Every axis of a drone's camera gimbal has a small direct-drive motor, and this is its turning half. From the motor's mounting face, two 12 x 18 x 4 mm bearings lie at -1.5 to 2.5 and 8.5 to 12.5 mm, the windings end at 13, a magnet ring (37.6 mm inside, 40 outside) at 15, and the driven link's face is at 19, with four M2.5 screws on a 20 mm circle and a hollow dowel of 10.97 mm that stands 2.5 mm proud; behind, an encoder magnet with a 12 mm bore sits at -5 to -2.5, and a circuit board begins at -7. Cable plugs need a 9 mm way through the middle, peak torque is 0.12 N m, a 3 g landing pulls 21 N along the axis, and 900 are needed a year.

Shaft and disc in one piece keep the magnets true to the bearings, so I turn the whole hub from 6061.

The shaft is 12 mm with a 9 mm bore, which leaves a 1.5 mm wall. Only 1 mm is free between the rear bearing and the encoder magnet, so a lugless snap ring 1 mm thick holds the shaft there. Its groove is 11.5 mm across and leaves 1.25 mm of wall, ample for 21 N. In front, a 13.6 mm shoulder bears on the other inner ring.

The disc begins at 13.5 mm, 0.5 clear of the windings. Its 37.5 mm seat leaves 0.05 mm all round for the magnet ring's adhesive, and a 40 mm flange sets the ring's height.

A 30 mm boss carries the link, with M2.5 threads through 5.5 mm of metal. A recess of 11 mm, 2.7 deep, takes the dowel with 0.2 mm to spare, so the link seats on the face. The bore's rear edge is chamfered for the leads.

CAD program (CadQuery, mm):

```python
"""Gimbal hub."""

import cadquery as cq

LEAD_IN = 0.4
GIM_D = 40
GIM_H = 19
GIM_HUB_SCREW_R = 10
GIM_BEARING, GIM_BEARING_Z = (12, 18, 4), (-1.5, 8.5)  # 6701
GIM_RING, GIM_RING_BORE, GIM_SPIGOT_Z, GIM_DISC_TOP, GIM_BOSS_D, GIM_LEAD_IN = (4, 15), 37.6, 13.5, 16, 30, 1
GIM_SHAFT_END = -5.5
GIM_BORE = 9
GIM_CLIP = (11.5, 1, 1.3, 3)  # snap ring SW 12, which has no lugs and bears on the inner ring alone: groove, thickness, width, gap
WIRE_BUSH = (11, 5.5)
BUSH_SEAT_L = 2.7
GIM_TOWER_TOP = GIM_BEARING_Z[1] + GIM_BEARING[2]


def half_section(points):
    """The half section of a round piece, from (diameter, z) points."""
    return cq.Workplane("XZ").polyline([(d / 2, z) for d, z in points]).close()


GIM_CLIP_Z, GIM_SHOULDER, WIRE_HOLE = GIM_BEARING_Z[0] - GIM_CLIP[1], GIM_BEARING[0] + 1.6, WIRE_BUSH[0]
GIM_HUB_OUTSIDE = [(GIM_BEARING[0] - 0.6, GIM_SHAFT_END), (GIM_BEARING[0], GIM_SHAFT_END + 0.3), (GIM_BEARING[0], GIM_CLIP_Z - 0.1), (GIM_CLIP[0], GIM_CLIP_Z - 0.1), (GIM_CLIP[0], GIM_BEARING_Z[0]),
                   (GIM_BEARING[0], GIM_BEARING_Z[0]), (GIM_BEARING[0], GIM_TOWER_TOP), (GIM_SHOULDER, GIM_TOWER_TOP), (GIM_SHOULDER, GIM_SPIGOT_Z), (GIM_RING_BORE - 0.7, GIM_SPIGOT_Z), (GIM_RING_BORE - 0.1, GIM_SPIGOT_Z + 0.3),
                   (GIM_RING_BORE - 0.1, GIM_RING[1]), (GIM_D, GIM_RING[1]), (GIM_D, GIM_DISC_TOP), (GIM_BOSS_D, GIM_DISC_TOP), (GIM_BOSS_D, GIM_H - GIM_LEAD_IN), (GIM_BOSS_D - 2 * GIM_LEAD_IN, GIM_H)]


def wire_bore(start, face):
    """The way for the leads, chamfered at its start, and the wire bush's seat in the face that a link is screwed to."""
    d, depth = WIRE_HOLE, BUSH_SEAT_L
    return [(GIM_BORE + 2 * LEAD_IN, start), (GIM_BORE, start + LEAD_IN), (GIM_BORE, face - depth), (d, face - depth), (d, face - 0.3), (d + 0.6, face)]


GIM_HUB_INSIDE = wire_bore(GIM_SHAFT_END, GIM_H)

hub = (
    half_section(GIM_HUB_OUTSIDE + GIM_HUB_INSIDE[::-1])
    .revolve(360, (0, 0), (0, 1))
    .faces(">Z")
    .workplane(origin=(0, 0, GIM_H))
    .polarArray(GIM_HUB_SCREW_R, 45, 360, 4)
    .hole(2.5)
)

result = hub
```
